An indoor robot car needs a carrier under its circuit board for two gearmotors and a front glide, 3,000 a year. From the middle of the board's underside (x across, y rearward, z up, mm), the board has 2.6 locating holes at (±23, 23) and takes thread-forming screws from above, 2.9 at (±20, 32), 3 at (0, 18.75) and (0, −11.75); the motors, 12 wide and 10 high, lie along x at y 20.5, z −8, each with a 9 long gearbox from x ±34 inward and a round-sided can behind, and their covers seat at z −13.1 with 2.2 screws at (±26.5, 11.3 and 29.7) and 2.15 peg holes at (±13, 12.3 and 28.7). The glide is an M4 square-neck bolt at (0, −27.5), whose 2.7 high head meets the floor at z −24.7 with up to 92 N; wheels are pressed onto the motor shafts afterwards. Two groups of pins reach 1.4 below the board and must stay free: the power switch's three, 2.54 apart along x about (0, 30.8), and those of a header in the ports' 2 × 3 pads, 2.54 apart about (31.8, 13.2).

One moulding can hold all these positions to each other, so I make it in ABS, with 0.6 degree draft. A 3 mm plate fills the room between board and motors. Two dowels place it, and bosses lengthen the screws' grip.

Each motor drops into two 1.6 mm saddles, with 0.05 mm play a side and a lead-in. The outer saddle stands behind the gearbox and takes the thrust when a wheel is pressed on. The posts are 10.1 mm long, 0.1 more than the motor, so a cover rests on them and not on metal.

A 15 mm spine runs forward to a leg with a 3 mm wall and three 1.8 mm ribs. Its toe is 14 × 4 mm: 92 N at 5.2 mm from the root gives 92 × 5.2 / 37 = 13 MPa, against about 40 for ABS. A 4.3 mm square hole keeps the bolt from turning.

CAD program (build123d, mm):

```python
"""Deck. z = 0 is the plate's underside, on which the motors lie."""

from math import radians, tan
from build123d import *

DRAFT = 0.6
SLOPE = tan(radians(DRAFT))
BELOW = (Align.CENTER, Align.CENTER, Align.MAX)
ABOVE = (Align.CENTER, Align.CENTER, Align.MIN)
SIDES = (1, -1)
TYRE_D = 33.4
AXLE_Y = 20.5
AXLE_Z = TYRE_D / 2
MOTOR_W = 12
MOTOR_H = 10
GEARBOX_L = 9
MOTOR_X = 34  # the gearbox's front face
DECK_T, DECK_D, DECK_W, DECK_FRONT, DECK_REAR, DECK_CORNER = 3, 87.5, 74, 8, 38, 4
GEAR_WINDOW_X, GEAR_WINDOW_Y, GEAR_WINDOW = 29, 21.7, (4, 4)
SPINE_W, DECK_BLEND, RIB_W, LEAD_IN = 15, 3, 1.8, 0.4
PORT_NOTCH_X, PORT_NOTCH_Y = 29.2, 17.5  # leaves the ports' pads open below, where a header's tails end 1.6 over the gearbox
PIN_WINDOW = (9, 4)  # under the switch
DOWEL_AT = (23, 23)
DOWEL_D = 2.4
DOWEL_L = 1.4
BOSS_D, BOSS_PILOT, BOSS_ROOT_R, HOLDER_BOSS_L, REAR_BOSS_L = 6, 2.4, 0.5, 4, 6  # for the thread-forming screws from above
DECK_Z = AXLE_Z + MOTOR_H / 2
SEAT_PLAY, BRACKET_PLAY = 0.05, 0.1  # a side
SADDLE_T, SADDLE_H, SADDLE_LEAD = 1.6, 8, 0.8
SADDLE_XS = (-GEARBOX_L - BRACKET_PLAY - SADDLE_T / 2, -21)  # the first also takes the thrust when a wheel is pressed on
EAR_X = -7.5
EAR_Y = 9.2
EAR_BOSS_D = 5
EAR_PILOT = 1.75
PEG_Y = 8.2
PEG_POST_D = 3.6
PEG_D = 2
POST_L = MOTOR_H + BRACKET_PLAY
BRACKET_T = 2
FIX_X = 20
FIX_Y = 32
HOLDER_Y = 3.5
HOLDER_SCREW_PITCH = 30.5
SWITCH_Y = 30.8
SKID_Y, TOE_W, TOE_T, TOE_EDGE_R = -27.5, 14, 4, 0.8
LEG_FRONT, LEG_T, LEG_LEAN, LEG_ROOT_R, HEEL_Y, LEG_RIB_END = -22.3, 3, 3, 1, -16, 5
SKID_SCREW = (4, 8, 10, 2.7)
SKID_NECK_PLAY = 0.3
TOE_Z = SKID_SCREW[3]
HOLDER_SCREWS = [(0, HOLDER_Y + s * HOLDER_SCREW_PITCH / 2) for s in SIDES]
REAR_SCREWS = [(s * FIX_X, FIX_Y) for s in SIDES]
BRACKET_SCREWS = [(s * (MOTOR_X + EAR_X), AXLE_Y + e * EAR_Y) for s in SIDES for e in SIDES]
BRACKET_PEGS = [(s * (MOTOR_X + SADDLE_XS[1]), AXLE_Y + e * PEG_Y) for s in SIDES for e in SIDES]
DOWELS = [(s * DOWEL_AT[0], DOWEL_AT[1]) for s in SIDES]


def deck_outline():
    with BuildSketch() as outline:
        with Locations((0, DECK_FRONT)):
            Rectangle(DECK_W, DECK_REAR - DECK_FRONT, align=(Align.CENTER, Align.MIN))
        Circle(DECK_D / 2, mode=Mode.INTERSECT)
        fillet([v for v in outline.vertices() if v.Y > DECK_FRONT + 1], DECK_CORNER)
        with Locations([(s * DECK_W / 2, DECK_FRONT) for s in SIDES]):
            RectangleRounded(DECK_W - 2 * PORT_NOTCH_X, 2 * (PORT_NOTCH_Y - DECK_FRONT), 1, mode=Mode.SUBTRACT)
        with Locations((0, LEG_FRONT)):
            Rectangle(SPINE_W, DECK_FRONT - LEG_FRONT, align=(Align.CENTER, Align.MIN))
        fillet([v for v in outline.vertices() if abs(v.Y - DECK_FRONT) < 0.01 and abs(v.X) < SPINE_W], 1)
        fillet([v for v in outline.vertices() if abs(v.Y - DECK_FRONT) < 0.01 and abs(v.X) > SPINE_W], DECK_BLEND)
        with Locations([(s * GEAR_WINDOW_X, GEAR_WINDOW_Y) for s in SIDES]):
            RectangleRounded(*GEAR_WINDOW, 0.3, mode=Mode.SUBTRACT)
        with Locations((0, SWITCH_Y)):
            RectangleRounded(*PIN_WINDOW, 1, mode=Mode.SUBTRACT)
    return outline.sketch


def leg_front(z):
    """The y of the leg's front face, which leans back from the toe; z from the deck's underside."""
    return LEG_FRONT + (z + DECK_Z - TOE_Z - TOE_T) * tan(radians(LEG_LEAN))


def over_toe():
    """The room in front of the leg, from the toe's rounded rim up."""
    toe_top, top, nose = TOE_Z + TOE_T - DECK_Z, DECK_T + 1, SKID_Y - 3 * TOE_W
    with BuildPart() as room:
        with BuildSketch(Plane.YZ) as side:
            Polygon((nose, toe_top), (LEG_FRONT, toe_top), (leg_front(top), top), (nose, top), align=None)
            fillet(side.vertices().group_by(Axis.Y)[0].sort_by(Axis.X)[-1], LEG_ROOT_R)
        extrude(amount=DECK_W, both=True)
        with Locations((0, LEG_FRONT - LEG_ROOT_R, toe_top)):
            Box(2 * DECK_W, LEG_FRONT - LEG_ROOT_R - nose, TOE_EDGE_R, align=(Align.CENTER, Align.MAX, Align.MAX))
        with BuildPart(mode=Mode.SUBTRACT) as crown:
            with BuildSketch(Plane.XY.offset(toe_top)):
                with Locations((0, SKID_Y / 2)):
                    SlotCenterToCenter(-SKID_Y, TOE_W + 2 * (TOE_T - TOE_EDGE_R) * SLOPE, rotation=90)
            extrude(amount=-TOE_T)
            fillet(crown.edges().group_by(Axis.Z)[-1], TOE_EDGE_R)
    return room.part


def skid_leg():
    """A wall down from the deck's spine, with the toe before it and three ribs behind."""
    sole = TOE_Z - DECK_Z
    bay, neck = (TOE_W - 3 * RIB_W) / 2, SKID_SCREW[0] + SKID_NECK_PLAY
    with BuildPart() as leg:
        with BuildSketch(Plane.XY.offset(sole)):
            with Locations((0, (SKID_Y + LEG_RIB_END) / 2)):
                SlotCenterToCenter(LEG_RIB_END - SKID_Y, TOE_W, rotation=90)
        extrude(amount=-sole, taper=-DRAFT)
        with BuildSketch(Plane.YZ):
            Polygon((HEEL_Y, sole), (LEG_RIB_END + TOE_W, sole), (LEG_RIB_END + TOE_W, 0), (LEG_RIB_END, 0), align=None)
        extrude(amount=TOE_W, both=True, mode=Mode.SUBTRACT)
        # Two bays between the ribs; the middle rib ends on the front boss
        with BuildPart(mode=Mode.SUBTRACT):
            with BuildSketch(Plane.XZ):
                with Locations([(s * (RIB_W + bay) / 2, sole) for s in SIDES]):
                    Trapezoid(bay, -sole, 90 - DRAFT, align=(Align.CENTER, Align.MIN))
            extrude(amount=-2 * SKID_Y, both=True)
            with BuildSketch(Plane.YZ):
                Polygon((leg_front(sole) + LEG_T, sole), (LEG_RIB_END, sole), (LEG_RIB_END, 0), (leg_front(0) + LEG_T, 0), align=None)
            extrude(amount=TOE_W, both=True, mode=Mode.INTERSECT)
        with BuildSketch(Plane.YZ):
            Polygon((HEEL_Y, sole), (LEG_RIB_END, sole), (LEG_RIB_END, 0), (HOLDER_SCREWS[1][1] - BOSS_D / 3, 0), align=None)
        extrude(amount=RIB_W, both=True, mode=Mode.SUBTRACT)
        with BuildSketch(Plane.XY.offset(sole + TOE_T)):
            with Locations((0, SKID_Y)):
                RectangleRounded(neck, neck, SKID_NECK_PLAY)
        extrude(amount=-TOE_T, taper=-DRAFT, mode=Mode.SUBTRACT)
    return leg.part


def saddle():
    """A rib under z = 0, across the motor's can, with a lead-in."""
    room = MOTOR_W / 2 + SEAT_PLAY
    mouth = room + (SADDLE_H - MOTOR_H / 2) * SLOPE
    with BuildPart() as rib:
        with BuildSketch():
            Rectangle(SADDLE_T, 2 * PEG_Y + SADDLE_T)
        extrude(amount=-SADDLE_H, taper=DRAFT)
        with BuildSketch(Plane.YZ):
            with Locations((0, -MOTOR_H / 2)):
                Circle(room)
            flank = [(room, -MOTOR_H / 2), (mouth, 2 * SADDLE_LEAD - SADDLE_H), (mouth + SADDLE_LEAD, -SADDLE_H)]
            Polygon(*((-y, z) for y, z in flank), *reversed(flank), align=None)
        extrude(amount=SADDLE_T, both=True, mode=Mode.SUBTRACT)
    return rib.part


def boss(d, length):
    """Hangs under z = 0 from a rounded root, and is d across at its end."""
    root = d / 2 + length * SLOPE
    with BuildPart() as post:
        with BuildSketch(Plane.XZ):
            with BuildLine():
                Polyline((root + BOSS_ROOT_R, 0), (0, 0), (0, -length), (d / 2, -length), (root - BOSS_ROOT_R * SLOPE, -BOSS_ROOT_R))
                TangentArc((root + BOSS_ROOT_R, 0), (root - BOSS_ROOT_R * SLOPE, -BOSS_ROOT_R), tangent=(-1, 0))
            make_face()
        revolve(axis=Axis.Z)
    return post.part


def pilot(d, depth):
    """A drafted hole for a thread-forming screw, d across under its lead-in; its mouth lies on z = 0."""
    with BuildPart() as hole:
        Cone(d / 2 - depth * SLOPE, d / 2, depth, align=BELOW)
        Cone(d / 2 - LEAD_IN, d / 2 + LEAD_IN, 2 * LEAD_IN, align=BELOW)
    return hole.part


def dowel(d, length):
    with BuildPart() as pin:
        Cylinder(d / 2, length, align=ABOVE)
        chamfer(pin.edges().sort_by(Axis.Z)[-1], LEAD_IN)
    return pin.part


rib, peg = saddle(), dowel(PEG_D, BRACKET_T)
boss_hole, ear_hole = pilot(BOSS_PILOT, DECK_T + REAR_BOSS_L), pilot(EAR_PILOT, DECK_T + POST_L)
with BuildPart() as deck:
    extrude(deck_outline(), DECK_T)
    # Motor seats: two saddles, two screw bosses and two posts with pegs each
    with Locations([(s * (MOTOR_X + x), AXLE_Y) for s in SIDES for x in SADDLE_XS]):
        add(rib)
    for places, post in ((BRACKET_SCREWS, boss(EAR_BOSS_D, POST_L)), (BRACKET_PEGS, boss(PEG_POST_D, POST_L)),
                         (HOLDER_SCREWS, boss(BOSS_D, HOLDER_BOSS_L)), (REAR_SCREWS, boss(BOSS_D, REAR_BOSS_L))):
        with Locations(places):
            add(post)
    extrude(deck_outline(), DECK_Z, both=True, mode=Mode.INTERSECT)
    add(skid_leg())
    add(over_toe(), mode=Mode.SUBTRACT)
    with Locations([Location((x, y, -POST_L), (180, 0, 0)) for x, y in BRACKET_PEGS]):
        add(peg)
    # A rib along the spine, from boss to boss
    with BuildSketch():
        with Locations((0, HOLDER_Y)):
            Rectangle(RIB_W, HOLDER_SCREW_PITCH)
    extrude(amount=LEAD_IN - HOLDER_BOSS_L, taper=DRAFT)
    with Locations([(x, y, DECK_T) for x, y in DOWELS]):
        add(dowel(DOWEL_D, DOWEL_L))
    with Locations([(x, y, DECK_T) for x, y in HOLDER_SCREWS + REAR_SCREWS]):
        add(boss_hole, mode=Mode.SUBTRACT)
    with Locations([Location((x, y, -POST_L), (180, 0, 0)) for x, y in BRACKET_SCREWS]):
        add(ear_hole, mode=Mode.SUBTRACT)

result = deck.part
```
